Six cables rise through the middle of a robot's base reducer, where a hollow shaft spins round them. Design the tube that keeps the two apart.

Datum: the flat underside of the reducer's output flange, on its axis, z up. That flange turns with the cables and has four M4 threads, 10 mm deep, on a 76 mm circle. The hollow shaft has a 44 mm bore from z = 4 to z = 122.5 mm and turns at up to 1,830 rpm against the flange. A small cable post hangs from two of the four threads, below your part.

The cables are three of 10 mm and three of 6 mm. Their plugs, up to 19 mm in diameter, are drawn through one at a time. The cables slide and twist a little at both ends. Above your part they turn forward, the lowest, of 6 mm, with its middle at z = 138 mm. Yearly need: 24.

The tube must never drag on the shaft, and must not wear the cables. Acetal is slippery and does little harm if the shaft brushes it. At 24 a year it is turned from bar, then bored in soft jaws that support the thin tube.

The outside is 42 mm, for 1 mm of air all round in the 44 mm shaft. A 3 mm wall leaves a 36 mm bore, which passes the 19 mm plugs. The tube stands 123.5 mm above the flange, 1 mm past the shaft's end, so a cable that leans on its mouth rests on still acetal and not on the spinning rim. Further out the lowest cable runs 12.5 mm above the shaft's end. The 1 mm lip alone won't hold off a slack cable that sags over it, so the cables must be fitted without slack there.

The foot is a flange, 88 mm across and 6 mm thick, with four 4.5 mm holes on the 76 mm circle. The bore's mouths are bevelled, by 2 mm below and 1.5 mm above, since the cables bend over them.

The model, in FreeCAD:

```python
"""Cable liner."""

import math
import FreeCAD as App
import Part
from FreeCAD import Vector

LEAD = 0.5  # lead-in chamfer
CLEAR = {3: 3.4, 4: 4.5, 5: 5.5, 6: 6.6, 8: 9}
PEDESTAL_TOP = 275
COLUMN_FLANGE_H = 13
LOWER_H = 101
LEDGE_TOP = 36
BASE_GEAR = {"faces": (-20, 55)}
BASE_BORE = 44
BASE_PULLEY = {"rim": 1.5, "face": 17, "hub": 8}
BASE_BELT_Z = 509.5
LOWER_Z = PEDESTAL_TOP + COLUMN_FLANGE_H
UPPER_Z = LOWER_Z + LOWER_H
BASE_GEAR_Z = UPPER_Z + LEDGE_TOP


def polar(r, angle):
    return Vector(r * math.cos(math.radians(angle)), r * math.sin(math.radians(angle)), 0)


def ring(pcd, count):
    return [polar(pcd / 2, 360 * k / count) for k in range(count)]


def bore(shape, places, d, depth):
    return shape.cut([Part.makeCylinder(d / 2, depth, p - Vector(0, 0, depth)) for p in places])


def chamfered(profile):
    """(diameter, z) or (diameter, z, chamfer) corners as points on the XZ plane."""
    points, out = [Vector(c[0] / 2, 0, c[1]) for c in profile], []
    for k, (corner, p) in enumerate(zip(profile, points)):
        near = [points[k - 1], points[(k + 1) % len(points)]]
        out += [p + (q - p).normalize() * corner[2] for q in near] if len(corner) > 2 else [p]
    return out


def section(profile):
    points = chamfered(profile)
    return Part.Face(Part.makePolygon(points + points[:1]))


PULLEY_TOP = BASE_BELT_Z + BASE_PULLEY["face"] / 2 + BASE_PULLEY["rim"] + BASE_PULLEY["hub"] - BASE_GEAR_Z
LINER_L, LINER_PCD = PULLEY_TOP + 1 - BASE_GEAR["faces"][0], 76
CABLE_LINER = [(36, -6, 2), (88, -6, LEAD), (88, 0), (BASE_BORE - 2, 0), (BASE_BORE - 2, LINER_L, LEAD), (36, LINER_L, 1.5)]

liner = section(CABLE_LINER).revolve(Vector(0, 0, 0), Vector(0, 0, 1), 360)
liner = bore(liner, ring(LINER_PCD, 4), CLEAR[4], 6)

result = liner
Part.show(result)
```
